We need the fixed pole of a small pull-in magnet that releases a breaker's latch. Datum is the outer front face of the magnet's steel frame.

The frame's front wall is 4 mm thick, with a 16 mm hole and two M4 threads, 12 mm either side of the axis. Behind it lies a coil former with a bore of 16.4 mm. The plunger, 16 mm in diameter, comes forward through that bore and must end its stroke 20 mm behind the datum, on this part. A 0.2 mm brass shim glued to the plunger's face makes the contact, so that the plunger lets go when the current stops. A 5.03 mm rod on the plunger passes out along the axis. At rest, a 9 mm clip on the rod bears on this part's outer face, 4 mm in front of the datum. The pole must carry the flux from plunger to frame, guide the rod, and take the plunger's blow. Each breaker has two magnets: 600 a year.

The flux wants soft iron and no needless gaps, so the pole is one piece of mild steel S235, turned from bar. Its spigot is 15.94 mm in diameter and fits the frame's hole closely. It reaches 20 mm in, where its flat end stops the plunger. Less the rod's hole, it offers 178 mm² to the flux.

A flange 4 mm thick bears on the frame and takes the plunger's blow through two M4 screws. It also puts the clip's seat where the rod needs it. At 32 mm in diameter it just covers the 8 mm screw heads, which clear the clip by 3.5 mm.

The bore is reamed to 5.2 mm through all 24 mm. That guides the rod with 0.17 mm of play. A 0.5 mm chamfer on the inner end helps the spigot into the coil. Zinc protects the flange, while the working surfaces are masked.

The model, in FreeCAD:

```python
"""Coil core. The fixed pole; the armature ends its stroke on it."""

import FreeCAD as App
import Part
from FreeCAD import Vector
from math import cos, radians, sin


def polar(radius, angle, about=(0, 0)):
    return (about[0] + radius * cos(radians(angle)), about[1] + radius * sin(radians(angle)))


def circle_of(radius, count, first=0):
    return [polar(radius, first + k * 360 / count) for k in range(count)]


CLEAR = {3: 3.4, 4: 4.5, 5: 5.5, 6: 6.6, 8: 9, 10: 11, 12: 13.5, 16: 17, 20: 22}
PIN_PLAY = 0.06
COIL_CORE_L, COIL_FLANGE_D, COIL_FLANGE_T, COIL_FLANGE_SCREWS = 20, 32, 4, circle_of(12, 2)
ARMATURE_D = 16
COIL_PIN_D = 5


def boss(d, z0, z1, at=(0, 0)):
    return Part.makeCylinder(d / 2, z1 - z0, Vector(at[0], at[1], z0))


core = boss(ARMATURE_D - PIN_PLAY, -COIL_CORE_L, 0)
core = core.makeChamfer(0.5, [e for e in core.Edges if e.BoundBox.ZMax < -COIL_CORE_L + 0.01])
core = core.fuse(boss(COIL_FLANGE_D, 0, COIL_FLANGE_T)).removeSplitter()
core = core.cut(boss(COIL_PIN_D + 0.2, -COIL_CORE_L, COIL_FLANGE_T))
for at in COIL_FLANGE_SCREWS:
    core = core.cut(boss(CLEAR[4], 0, COIL_FLANGE_T, at))

result = core
Part.show(result)
```
